This roller carries the inner tube of a telescopic sprayer arm where it leaves the outer one. The inner tube is 50 mm square, galvanised, with a flat about 34 mm wide underneath. Taking its centre line as datum, the roller's 16 mm steel pin lies 52.5 mm below. Flat wear pads stand either side, 50.4 mm apart. At full reach 70 kg hang 619 mm beyond the roller while the tube's tail bears 601 mm behind it, which puts 1.4 kN on the roller. The tube moves 500 mm at 100 mm/s a few times an hour, in spray and dust, and nobody will grease it. 80 a year.

With no grease, and a zinc surface to protect, I turn it from acetal rod: it runs dry on the steel pin, doesn't rust, and won't scrape the tube as a steel roller would.

The pin and the tube's underside are 27.5 mm apart. A diameter of 54.8 mm fills that but for 0.1 mm, so the tube rests on the roller and hardly drops. At 50 mm long it fits between the pads with 0.4 mm to spare and supports the whole flat. The bore is 16.2 mm. On 16 by 48 mm of pin, 1.4 kN is 1.8 MPa, which leaves room for bumps of two or three times that at this slow speed. All edges have 1 mm chamfers, so that it neither catches the pads nor cuts into the zinc.

CAD program (CadQuery, mm):

```python
"""Extension roller. Its axis is z, with one end face at z = 0; the tube's centre line runs square to it, 52.5 mm away."""

import cadquery as cq

EXTENSION = (50, 50, 4)
ROLLER_AT = (25, -52.5)


def turned(profile):
    """Corners (radius, z), revolved about z."""
    return cq.Workplane("XZ").polyline(profile).close().revolve(360, (0, 0, 0), (0, 1, 0))


def boss_profile(bore, d, length):
    """Corners (radius, z) of a bored cylinder with 1 mm chamfers on all its edges."""
    return [(bore / 2 + 1, 0), (d / 2 - 1, 0), (d / 2, 1), (d / 2, length - 1), (d / 2 - 1, length), (bore / 2 + 1, length), (bore / 2, length - 1), (bore / 2, 1)]


inner = EXTENSION

result = turned(boss_profile(16.2, 2 * (-ROLLER_AT[1] - inner[1] / 2 - 0.1), inner[0]))
```
